Router cutters are held in an ER16 collet, which this part pushes into the spindle's taper and pulls out again. Distances run forward from the shaft's mouth, with the largest shank gripped.

- Shaft: M19 x 1 thread, reaching 13 mm back from the mouth. A spanner needs the space from 15 to 22 mm behind it.
- Collet: front face at 10.3 mm. Its head is a 30° cone, 17 mm across at 6.3 mm and 12.4 mm at the face. Behind the head is a groove 13.8 mm across, from 3.6 to 6.3 mm. The taper is 8° a side.
- The collet must close by 1 mm in diameter, and come out with the part when it is unscrewed.
- Key: six-tooth ER16 mini key for a 22 mm nut; 39 N m at most.
- Cutter shanks up to 10 mm pass through.
- Speed: 24,000 rpm; balance matters.
- Yearly need: 3,000.

To close the collet by 1 mm, the nut must advance 0.5 / tan 8° + 0.5 / tan 30° = 4.4 mm. Its inner lip starts 4.9 mm ahead of the shaft's mouth, so the collet is tight before the lip touches the shaft.

That lip draws the collet out. Its 16.9 mm hole is 1 mm off centre, so on one side it hooks 1.05 mm behind the collet's head, while on the other the head can be tilted past. A 30° seat in front of the lip does the pushing. 

Six end slots, 4.5 mm wide, take the key. At 39 N m each slot side takes 39 / 0.0099 / 6 = 660 N on about 1.77 x 2.4 mm, or 155 MPa. Hardened 42CrMo4 bears that and resists wear on the seat.

Thread and seat are turned in one chucking to run true. The off-centre lip is unbalanced, so each nut is balanced afterwards.

CAD program (CadQuery, mm):

```python
"""Collet nut. z runs forward from its rear face, 7 mm behind the shaft's mouth with the largest shank gripped."""

from math import radians, tan
import cadquery as cq

FINE = 1
EDGE = 0.5
ER_SEAT_ANGLE = 30
ER_THREAD = 19
COLLET_D = 17
COLLET_CONE = 4
COLLET_FACE = COLLET_D - 2 * COLLET_CONE * tan(radians(ER_SEAT_ANGLE))
NUT_D = 22
NUT_L = 18
NUT_SLOTS, NUT_SLOT_W, NUT_SLOT_L, NUT_SLOT_ROOT = 6, 4.5, 3.5, 9
NUT_SLOT_R = 1.1  # the corners of each slot's closed end
NUT_LAND, NUT_RELIEF, LIP_Z, LIP_T, LIP_D, LIP_OFFSET, LIP_ROOM = 0.7, 19.2, 11.9, 1, 16.9, 1, 17.2


def slope(angle):
    return tan(radians(angle))


def half_section(outline):
    return cq.Workplane("XZ").polyline([(d / 2, z) for d, z in outline]).close()


NUT_OUTSIDE = [(NUT_D - 2 * EDGE, 0), (NUT_D, EDGE), (NUT_D, NUT_L - 0.3), (NUT_D - 0.6, NUT_L)]
NUT_THREAD_L, CONE_Z = LIP_Z - 2 * FINE, LIP_Z + LIP_T + 1
NUT_CONE = [(COLLET_FACE + 2 * (NUT_L - NUT_LAND - z) * slope(ER_SEAT_ANGLE), z) for z in (CONE_Z, NUT_L - NUT_LAND)]

slot = (
    cq.Workplane("YZ", origin=(0, 0, NUT_L))
    .rect(NUT_SLOT_W, 2 * NUT_SLOT_L)
    .extrude(NUT_D / 2)
    .edges("|X")
    .fillet(NUT_SLOT_R)
)
slots = (
    cq.Workplane("XY")
    .polarArray(NUT_SLOT_ROOT, 0, 360, NUT_SLOTS)
    .eachpoint(lambda loc: slot.val().moved(loc))
)

nut = half_section(
    [(ER_THREAD, 0), *NUT_OUTSIDE, (COLLET_FACE, NUT_L), *NUT_CONE[::-1], (LIP_ROOM, CONE_Z),
     (LIP_ROOM, LIP_Z + LIP_T), (0, LIP_Z + LIP_T), (0, LIP_Z), (NUT_RELIEF, LIP_Z),
     (NUT_RELIEF, NUT_THREAD_L), (ER_THREAD, NUT_THREAD_L)]
).revolve(360, (0, 0, 0), (0, 1, 0))

# the off-centre lip draws the collet out
lip_bore = cq.Workplane("XY", origin=(LIP_OFFSET, 0, LIP_Z)).circle(LIP_D / 2).extrude(LIP_T)

result = nut.cut(lip_bore).cut(slots)
```
